The top plate of a lifting frame is pushed up at its ends and pulled down between them. It is too weak alone; design the stiffener that stands on it.

Datum: the plate's top face, the truck's centre line, and the axis of two chain pulleys below; "behind" is toward the forks.
- Plate: S355, 25 mm thick. Across the middle it reaches from 59 mm ahead to 21 mm behind the axis, then sweeps back to the rods.
- Pulleys pull down 16.9 kN each, 195 mm either side of centre.
- Rods push up 17.8 kN each, 392 mm either side and 133 mm behind. Each has a 37 mm washer on top.
- An inner frame rises through the plate from 73 mm behind the axis, within 234 mm of centre.
- Fixed plates stand up to 53 mm ahead of the axis.
- The lifting frame's two uprights are welded under the plate, from 73 mm behind the axis. On the plate a gusset, 272 to 284 mm either side and 80 mm high, runs back from the stiffener over each of them.
- A fixed lidar looks across 195 mm above the plate when the frame is down.
- 300 a year.

Between the pulleys the bending moment is 16.9 kN x 197 mm = 3.3 kN m. The 80 x 25 mm plate alone would see about 400 MPa. An upright strip on it, 80 mm high and 12 mm thick, makes a tee with it and brings the stress at its top edge to about 104 MPa.

The load must reach rods that lie 133 mm further back, so the strip follows the plate. It is laser cut from cold-forming S355MC and bent by 50 degrees at two knees, 297 mm from centre, with an inside radius equal to its thickness. One bent piece avoids a weld at the knees, where the load turns. The pulleys also tip the plate forward, by 16.9 kN x 133 mm = 2.2 kN m a side. The strip can't hold that by twisting: the gussets take it into the uprights, and are welded to the strip's flat back just inside the knees.

The moment fades toward the rods, so the wings slope from 80 to 20 mm high. They end about 9 mm short of the washers. At 80 mm the rib stays well below the lidar's view while the frame is down; as it rises, it crosses that view with the rest of the frame. It is welded down and powder coated with the frame.

CAD program (CadQuery, mm):

```python
"""Head rib. Stands on the top plate, and carries the pulleys' load across the mast and out to the rods.

z = 0 is the plate's top face and x = 0 the truck's centre line; the pulleys' axis lies at y = 337, and +y is toward the forks.
"""

import math
import cadquery as cq

RIB_T, RIB_H, RIB_TIP_H, RIB_KNEE, RIB_TIP = 12, 80, 20, (297, 334), (385, 440)
SIDES = (-1, 1)


def both_sides(half):
    """The right half of an outline, followed by its mirror image."""
    return [*half, *((-x, y) for x, y in reversed(half))]


run, rise = RIB_TIP[0] - RIB_KNEE[0], RIB_TIP[1] - RIB_KNEE[1]
wing_length = math.hypot(run, rise)
bend = math.atan2(rise, run)
inner_knee = (RIB_KNEE[0] - RIB_T * math.tan(bend / 2), RIB_KNEE[1] + RIB_T)
inner_tip = (RIB_TIP[0] - RIB_T * math.sin(bend), RIB_TIP[1] + RIB_T * math.cos(bend))

outer_face = both_sides([RIB_TIP, RIB_KNEE])
inner_face = both_sides([inner_tip, inner_knee])

rib = (
    cq.Workplane("XY")
    .polyline([*outer_face, *reversed(inner_face)])
    .close()
    .extrude(RIB_H)
)
rib = rib.edges("|Z").edges(">>Y[1]").fillet(RIB_T)  # inside of the bends
rib = rib.edges("|Z").edges("<Y").fillet(2 * RIB_T)  # outside of the bends

# The wings taper toward their tips
for side in SIDES:
    inward = cq.Vector(-side * run, -rise, 0)
    wing = cq.Plane(
        origin=(side * RIB_TIP[0], RIB_TIP[1], 0),
        xDir=inward,
        normal=inward.cross(cq.Vector(0, 0, 1)),
    )
    rib = rib.cut(
        cq.Workplane(wing)
        .polyline([(0, RIB_TIP_H), (wing_length - 35, RIB_H), (0, RIB_H)])
        .close()
        .extrude(2 * RIB_T, both=True)
    )

result = rib
```
